The two halves of a warehouse robot's chassis rock on a hinge, and this part softens the end of that swing. A 25 mm steel pin on one half stands in the middle of a 60.2 mm hole in an 8 mm plate on the other, 279 mm from the hinge axis. It moves up and down in the hole as the chassis rocks. Ramps use 1.9° each way, which must stay free of contact. A separate steel ring stops the pin at 2.5°. The part sits in the hole, in dry and dusty halls with some grease about. 600 a year.

I let contact begin at 2°, just past what the ramps use. There the pin has moved 279 × 0.0349 = 9.7 mm, so the bore is 25 + 2 × 9.7 = 44.5 mm. With an outside diameter of 60, the ring has a wall of 7.75 mm. By the steel stop at 2.5° the pin has gone 2.4 mm further and squeezed that wall by about a third.

Such a short travel needs a hard rubber, so I take NBR of 90 Shore A, which also stands grease. The ring is 8 thick, flush with the plate, and is bonded into the hole. As a plain flat ring it is cut from sheet by water jet and needs no mould. A steel-rule die would leave dished edges in rubber this hard and thick, and between 1.9° and 2° the pin has only 279 × 0.00175 = 0.5 mm to spare.

CAD program (OpenSCAD, mm):

```openscad
// Hinge buffer. 90 Shore A.

$fn = 96;

GE25_BORE = 25;
ROCKER_T = 8;
HINGE_Y = -245;
HINGE_Z = 84;
BUFFER_SWING = 2;  // the foot of a 5% ramp takes 1.9 degrees
HINGE_STOP = [30, 132];
BUFFER_BORE = round(10 * (GE25_BORE + 2 * norm(HINGE_STOP - [HINGE_Y, HINGE_Z]) * BUFFER_SWING * PI / 180)) / 10;
BUFFER_D = 60;
bore = BUFFER_BORE;
outer = BUFFER_D;
thick = ROCKER_T;

linear_extrude(thick)
    difference() {
        circle(d = outer);
        circle(d = bore);
    }
```
